In a glove that bends a weak hand by air, the little finger lies between a flat cloth back and this piece, which encloses its sides, pad and tip. From the middle of the mouth, in the plane where the two meet, the back is 21 mm wide and ends round 44 mm further on. The finger is up to 16 mm wide; it is 14 mm deep at its middle joint, 5 mm past the mouth, and 12 mm at its end joint, 20 mm past it. The joints bend 85° and 45° about axes 4.5 mm below that plane, where a 5 x 0.5 mm tape runs along each side. The finger slides about 10 mm lengthwise as it bends, and when the glove opens the hand this piece lifts the fingertip with up to 7 N. Yearly need: 20,000.

A seam under the fingertip would press exactly where the 7 N lift acts. I therefore make the sides, pad and tip in one piece, and that shape curves two ways, so a flat blank won't do: 2 mm four-way stretch neoprene is drawn over a heated last and trimmed at rim and mouth.

Outside it is 21 mm wide to match the back, which leaves 17 inside. The depth tapers from 17 mm at the mouth to 15 at the end joint, so the finger has 15 and 13 mm inside and can slide without being loose. At the end of its 10 mm slide the end joint, 12 mm deep, lies where the stall has only 11.2 mm inside, and the cloth stretches by the missing 0.8. The tip closes over the last 10.5 mm, half the width, and follows the back's round end.

The cloth has no slots at the joints. It gathers on the palm side as the finger bends, and the tapes at the joint axes keep the stall from creeping off.

The part in CadQuery (millimetres):

```python
"""Little stall. The middle of its mouth is at y = 48; y runs on to the fingertip, and z from the back's plane (z = 0) to the pad."""

import math
import cadquery as cq

ORANGE_T = 2
FAR = 250  # beyond the whole stall
LAST_FOOT, LAST_PAST, LAST_SECTIONS = 4, 3, 16  # it reaches so far under the cloth's rim and past its mouth
ROWS = (48, -10.5, 10.5, 17, 12), (68, -10.5, 10.5, 15, 11.5), (92, -10.5, 10.5, 10, 9)  # y, left, right, rise, curve
DOME = 10.5  # the tip closes over the length of its dome
MOUTH, TIP = ROWS[0][0], ROWS[-1][0]


def row_at(y, wall=0):
    """The section at y, on a fair curve through the rows, so far inside the cloth's face."""
    def fair(y):
        shares = [math.prod((y - other[0]) / (row[0] - other[0]) for other in ROWS if other is not row) for row in ROWS]
        return [sum(share * size for share, size in zip(shares, sizes)) for sizes in zip(*ROWS)]

    _, left, right, rise, curve = fair(y)
    _, inset_left, inset_right, inset_rise, _ = (wall * math.hypot(1, b - a) for a, b in zip(fair(y - 0.5), fair(y + 0.5)))
    left, right, into = left + inset_left, right - inset_right, y - TIP + DOME
    full = math.sqrt(1 - (into / (DOME - wall)) ** 2) if into > 0 else 1
    middle, half = (left + right) / 2, (right - left) / 2 * full
    return y, middle - half, middle + half, (rise - inset_rise) * full, (curve - inset_rise) * full


def on_row(row, angle):
    """A point of a section's curved top, from its right side over to its left."""
    _, left, right, rise, curve = row
    middle, half = (left + right) / 2, (right - left) / 2
    return middle + half * math.cos(math.radians(angle)), rise - curve * (1 - math.sin(math.radians(angle)))


def arch(row):
    y, left, right, _, curve = row
    return (
        cq.Workplane("XZ", origin=(0, y, 0))
        .spline(
            [on_row(row, angle) for angle in range(0, 181, 15)],
            tangents=[(0, way * curve * math.radians(15)) for way in (1, -1)],
            parameters=list(range(13)),
            scale=False,
        )
        .lineTo(left, -LAST_FOOT)
        .lineTo(right, -LAST_FOOT)
        .close()
        .val()
    )


def last_body(wall=0):
    """The solid inside the cloth's face; with wall, the last itself. Its sections close up toward a tip."""
    past, shares = LAST_PAST if wall else LAST_PAST / 2, [k / LAST_SECTIONS for k in range(LAST_SECTIONS + 1)]
    start, end = MOUTH - past, TIP - wall
    places = [end - (end - start) * max(share, 0.02) ** 2 for share in shares]
    return cq.Workplane(obj=cq.Solid.makeLoft([arch(row_at(y, wall)) for y in places]))


room = cq.Workplane("XY", origin=(0, MOUTH, 0)).box(2 * FAR, TIP + DOME - MOUTH, FAR, centered=(True, False, False))

result = last_body().intersect(room).cut(last_body(ORANGE_T))
```
